Inside a robot's base a cable harness, 20 mm thick in a greased sleeve, rolls round the swivel axis as an upright loop. Its upper strand slides onto a cast iron shelf and must not wear on the rough, painted metal. Design the lining for that shelf.

Datum is the swivel axis and the shelf's top face. The shelf is a flat part of a ring from 104 mm radius to the drum wall at 142 mm, 100° long and 7 mm thick. The strand's middle runs at 121 mm radius. It comes up from below at the shelf's clockwise end, seen from above, where there is free space under and beyond the edge. The strand weighs only a few newtons, but passes at every swing, for years. There is grease and some dust. The lining must stay put without holes in the shelf. Yearly need: 1,200.

The load is tiny, so this is about a smooth surface and no edges. PET sheet 1.5 mm thick slides well against a greased sleeve and shrugs off grease. A steel-rule die cuts it in one stroke, which at 1,200 a year costs far less than a mould.

The flat part follows the shelf: 104 to 138 mm radius over 100°. It stops 4 mm short of the drum wall, so it drops in without trimming. The strand, from 111 to 131 mm, stays fully on it.

The end where the strand arrives needs more than a flat sheet, which would offer it a cut edge. There I bend a lip down hot over a form, with 30 mm inside radius through 40° and a 6 mm straight end. It drops 30 x (1 - cos 40°) + 6 x sin 40° = 11 mm, past the shelf's 7 mm, so the strand meets a curve first. The lip runs off straight while the wall curves in, so its outer corner comes to 140.2 mm radius; that leaves 1.8 mm to the wall, and it still drops in. The plain underside is glued down.

The model, in CadQuery:

```python
"""Shelf glide."""

import math
import cadquery as cq


def polar(radius, angle):
    return radius * math.cos(math.radians(angle)), radius * math.sin(math.radians(angle))


def sector(inner, outer, start, end):
    """A part of a ring, between two angles."""
    middle = (start + end) / 2
    return (
        cq.Workplane("XY")
        .moveTo(*polar(inner, start))
        .lineTo(*polar(outer, start))
        .threePointArc(polar(outer, middle), polar(outer, end))
        .lineTo(*polar(inner, end))
        .threePointArc(polar(inner, middle), polar(inner, start))
        .close()
    )


DRUM = 298
BASE_WALL = 7
LOOP_AT = 155
DRUM_BORE = DRUM - 2 * BASE_WALL
GLIDE = 1.5
SHELF_SPAN = (LOOP_AT + 20, LOOP_AT + 120)
SHELF_INNER = 104
SHELF_GLIDE = (SHELF_INNER, DRUM_BORE / 2 - 4)
GLIDE_LIP = (30, 40, 6)  # radius, angle and straight end of the lip that leads the strand onto the shelf

radius, angle, straight = GLIDE_LIP
glide = sector(*SHELF_GLIDE, 0, SHELF_SPAN[1] - SHELF_SPAN[0]).extrude(GLIDE)

# The lip's side profile, drawn about the centre of its bend
lip = (
    cq.Workplane("YZ", origin=(SHELF_GLIDE[0], 0, -radius))
    .moveTo(0, radius)
    .threePointArc(polar(radius, 90 + angle / 2), polar(radius, 90 + angle))
    .polarLine(straight, 180 + angle)
    .polarLine(GLIDE, 90 + angle)
    .lineTo(*polar(radius + GLIDE, 90 + angle))
    .threePointArc(polar(radius + GLIDE, 90 + angle / 2), (0, radius + GLIDE))
    .close()
    .extrude(SHELF_GLIDE[1] - SHELF_GLIDE[0])
)

result = glide.union(lip)
```
